A pipette's 4 mm piston slides through a 3.8 x 1.2 mm rubber O-ring that lies on a flat seat, and a ring is wanted that presses this O-ring against both seat and piston and follows it as it wears. The seat lies at the bottom of a bore 8.0 mm wide; the force comes from a coil spring, 7.2 mm outside and 6.2 mm inside, which gives 4 N at a length of 12.2 mm and bears on a stop 15.5 mm above the seat. Sample vapour reaches all of this, and users take it out by hand, wash it and steam it for 20 minutes at 121 °C; we need 20,000 rings a year.

A flat ring would press the O-ring only on its seat. This one has a 30° cone inside its cup, which turns part of the spring's 4 N inwards and so closes the O-ring round the piston as well.

The rim stands 0.3 mm clear of the seat. If it touched, the spring would load the seat and no longer follow wear. The spring's shoulder is 3.0 mm above the rim, which leaves 15.5 - 3.3 = 12.2 mm for the spring.

For cleaning, the three parts should come out together. The cup is 6.16 mm wide and lightly grips the 6.2 mm O-ring, and a 6.26 mm spigot holds the spring's 6.2 mm bore.

The outside is 7.8 mm and the bore 4.2 mm, which gives 0.1 mm a side to the housing and to the piston.

PVDF stands the steam and the vapours. The ring is injection moulded, with one pin forming cup and bore.

The part in build123d (millimetres):

```python
"""Thrust ring, drawn rim down with z = 0 at the rim, which is 0.3 mm above the seat.

SEAL_SEAT and the other places along the pipette are heights above the point of its tip.
"""

from math import cos, radians, tan
from build123d import *

CUP_TOP = 150
SEAL_SEAT = 123.5
FLANGE_TOP = 128
SLEEVE_FOOT = 140
DECK = 211
PISTON_D = 4
LEAD_IN = 0.2
SEAL_BORE, CORD, SQUEEZE, WEDGE = 3.8, 1.2, 0.12, 30  # the seal spring's 4 N squeeze the O-ring, through a cone of this slope
SEAL_Z = SEAL_SEAT + CORD * (1 - SQUEEZE) / 2
THRUST_FOOT, THRUST_D, THRUST_H = SEAL_SEAT + 0.3, 7.8, 3  # the thrust ring stands clear of the seat, and follows wear
GUIDE_FLANGE = 1
GUIDE_STEP = SLEEVE_FOOT - GUIDE_FLANGE
KEY_FOOT = 244.5
SPRINGS = {  # outside diameter, wire, active coils, free and fitted length
    "seal": (7.2, 0.5, 4, 21, GUIDE_STEP - THRUST_FOOT - THRUST_H),
    "ejector": (17.2, 0.9, 4, 31, CUP_TOP - FLANGE_TOP),
    "key": (3.8, 0.4, 26, 38.5, KEY_FOOT - DECK)}


def outline(plane, *corners):
    """A closed outline; a corner's third number is its radius."""
    with BuildSketch() as sketch:
        Polygon(*[c[:2] for c in corners], align=None)
        for x, y, r in (c for c in corners if len(c) == 3):
            fillet(sketch.vertices().sort_by_distance((x, y, 0))[0], r)
    return plane * sketch.sketch


bore, lip, spigot = PISTON_D / 2 + 0.1, SEAL_BORE / 2 + CORD - 0.02, SPRINGS["seal"][0] / 2 - SPRINGS["seal"][1] + 0.03
middle, slope = (SEAL_BORE + CORD) / 2, tan(radians(WEDGE))
roof = SEAL_Z - THRUST_FOOT + CORD * (1 - SQUEEZE) / 2 / cos(radians(WEDGE))
with BuildPart() as ring:
    revolve(outline(Plane.XZ, (bore, roof + 1), (middle, roof), (lip, roof - (lip - middle) * slope), (lip, 0), (THRUST_D / 2, 0), (THRUST_D / 2, THRUST_H),
                    (spigot, THRUST_H), (spigot, THRUST_H + 0.9), (spigot - LEAD_IN, THRUST_H + 1.3), (bore, THRUST_H + 1.3)), Axis.Z)

result = ring.part
```
